The exciter's rotating part makes three-phase current, which diodes beside it rectify for an alternator's poles. This is its winding. Positions are measured from the core's middle.

- Core: 200 mm diameter, 50 mm long, with 24 slots. Each slot is 8 mm wide from 74 to 96 mm radius, and opens outward by a 2.5 mm mouth.
- It turns at 1,500 rpm inside eight fixed poles with a bore of 202 mm.
- The diodes' carrier disc begins 60 mm to the rear; bolt heads of the bearing cover reach to 62 mm in front.
- Three phases in star, 38 A each.
- 40 a year.

Eight poles and three phases on 24 slots give one slot per pole and phase, the simplest pattern to wind by hand. Five strands of 1.4 mm copper wire side by side make 7.7 mm², so 38 A is 4.9 A/mm². One wire of that section would be 3.1 mm thick: it would not pass the 2.5 mm mouth, and would be harder to bend over the ends.

The slots are filled over their whole section. The conductors leave the core straight for 4 mm before they turn, which spares the insulation at the slots' edges.

The end turns form a ring on each side, from 72 to 97 mm radius and 18 mm long. Outside, they stay 3 mm below the core's surface, so they clear the fixed poles as long as they are held in place. They end 47 mm from the middle, which leaves 13 mm to the diodes' disc and 15 mm to the bolt heads. The ends' edges are rounded to 8 mm.

Varnish alone would not hold the wires against the spin. At 1,500 rpm and 97 mm radius they pull outward with 240 times their weight, and where the varnish cracks, a 1.4 mm strand could slip out through the 2.5 mm mouth into the poles. So each slot has a closing strip of glass laminate, 8 mm wide, 1 mm thick and 58 mm long, under its mouth and within the filled section. The strips are pushed in from the end before the end turns are shaped into rings, which would bar their way. Each ring has a band of resin-bonded glass tape, 10 mm wide and 1 mm thick, on its straight part beside the core; the band still lies 2 mm below the core's surface, and 3 mm from the poles. Even a ring of solid copper, 2 kg, would load its band with only 70 N/mm², which such tape bears several times over. Strips and bands are in place before the winding is varnished.

CAD program (CadQuery, mm):

```python
"""Exciter winding."""

import cadquery as cq

SIDES = (-1, 1)

EXCITER_L = 50
EXCITER_SLOTS = 24
BAND_W, BAND_T = 10, 1  # glass tape round each ring, on its straight part

out = EXCITER_L / 2 + 4

# The outermost 1 mm of each bar is the slot's closing strip of glass laminate
bars = (
    cq.Workplane("YZ", origin=(-out, 0, 0))
    .polarArray((74 + 96) / 2, 0, 360, EXCITER_SLOTS)
    .rect(96 - 74, 8)
    .extrude(2 * out)
)

result = bars
for side in SIDES:
    ring = (
        cq.Workplane("YZ", origin=(side * out, 0, 0))
        .circle(97)
        .circle(72)
        .extrude(side * 18)
        .faces(">X" if side > 0 else "<X")
        .edges()
        .fillet(8)
    )
    band = (  # drawn 1 mm into the ring, so that the two join
        cq.Workplane("YZ", origin=(side * out, 0, 0))
        .circle(97 + BAND_T)
        .circle(97 - BAND_T)
        .extrude(side * BAND_W)
    )
    result = result.union(ring.union(band))
```
